A soccer robot is snatched off the field by one hand. This handle bridges the electronics and also carries the main switch and a compass mast.

Origin at the handle's middle, y along it, +x to the rear, mm:

- Pillars: M3 threads at (±4, −69.5) and (−4, 69.5), tops level.
- Lift: 32 N upward at the middle.
- Switch: snap-in rocker centred at y = 32, its 19.2 x 13 cut-out lying across the handle. Its rim is 21 x 15, and its catches suit a panel 1.75 thick.
- Mast: two M3 standoffs stand on top at (−4.5, −5.5) and (9, 7), screwed from below.
- Fingers pass underneath.
- Keep it light; the robot has a mass limit.
- Two a year.

Loaded at the middle of a 139 mm span, the handle is a beam with a large hole in it. It is printed solid in PLA on its top face, so the layers run along the span.

The bar is 147 x 26 x 4 mm. The switch leaves a 3.3 mm rail on each side, thinned to 2.6 mm where the panel is relieved to 1.75 mm for the catches. There the moment is 16 x 42 = 672 N mm, and two plain rails would see about 46 MPa, too near PLA's strength. A rib under the rear edge, 5 mm deep at the switch, lets the rear rail alone carry it at 18 MPa.

Three windows of 13 x 21 mm save 4 g. At the one nearest the middle the rib is 3 mm deep and the stress is 23 MPa, the highest in the part.

Bosses 3 mm deep under the mast give its screw heads a seat level with the rib's underside.

The part in build123d (millimetres):

```python
"""Handle."""

from build123d import *

M3_CLOSE = 3.2
PILLAR_Y = 69.5
PILLAR_X = 4
HANDLE_L, HANDLE_W, HANDLE_T = 147, 26, 4
HANDLE_WINDOW, HANDLE_WINDOWS_Y = (13, 21), (-52.5, -21.5, 52.5)
HANDLE_RIB_W, HANDLE_RIB = 3.3, ((-62, 0), (-45, 3), (11, 3), (21, 5), (42, 5), (62, 0))  # under the rear edge: y and depth, deepest beside the switch
SWITCH_Y = 32
SWITCH_CUT = (19.2, 13)
SWITCH_PANEL = 1.75
SWITCH_CORNER_R, SWITCH_RELIEF = 1, (20.8, 9)  # under the switch's rim
MASTS = ((-4.5, -5.5), (9, 7))
MAST_BOSS_D, MAST_BOSS_H = 7, 3  # brings the screws' heads level with the rib
DOWN = (Align.CENTER, Align.CENTER, Align.MAX)
CUT = Mode.SUBTRACT


def both_sides(points):
    return [(x, side * y) for side in (1, -1) for x, y in points]


HANDLE_HOLES = both_sides([(-PILLAR_X, PILLAR_Y), (PILLAR_X, PILLAR_Y)])

cut_l, cut_w = SWITCH_CUT[0] + 0.2, SWITCH_CUT[1]
with BuildPart() as handle:
    with BuildSketch():
        RectangleRounded(HANDLE_W, HANDLE_L, 3)
        with Locations(*[(0, y) for y in HANDLE_WINDOWS_Y]):
            RectangleRounded(*HANDLE_WINDOW, 2, mode=CUT)
        with Locations((0, SWITCH_Y)):
            Rectangle(cut_l, cut_w - 0.4, mode=CUT)
            Rectangle(cut_l - 2 * SWITCH_CORNER_R, cut_w, mode=CUT)
            with GridLocations(cut_l - 2 * SWITCH_CORNER_R, cut_w - 0.4, 2, 2):  # round corners that clear the switch and leave the rails whole
                Circle(SWITCH_CORNER_R, mode=CUT)
        with Locations(*HANDLE_HOLES):
            Circle(M3_CLOSE / 2, mode=CUT)
    extrude(amount=HANDLE_T)
    chamfer(handle.faces().sort_by(Axis.Z)[-1].outer_wire().edges(), 0.4)
    with BuildSketch(Plane.YZ.offset(HANDLE_W / 2)):
        Polygon(*[(y, -depth) for y, depth in HANDLE_RIB], align=None)
    extrude(amount=HANDLE_RIB_W, dir=(-1, 0, 0))
    with BuildSketch(Plane.XY.offset(HANDLE_T - SWITCH_PANEL)):  # thins the panel for the switch's catches
        with Locations((0, SWITCH_Y)):
            RectangleRounded(*SWITCH_RELIEF, 2)
    extrude(amount=-2 * HANDLE_T, mode=CUT)
    with Locations(*MASTS):
        Cylinder(MAST_BOSS_D / 2, MAST_BOSS_H, align=DOWN)
        Cylinder(M3_CLOSE / 2, 2 * HANDLE_T, mode=CUT)

result = handle.part
```
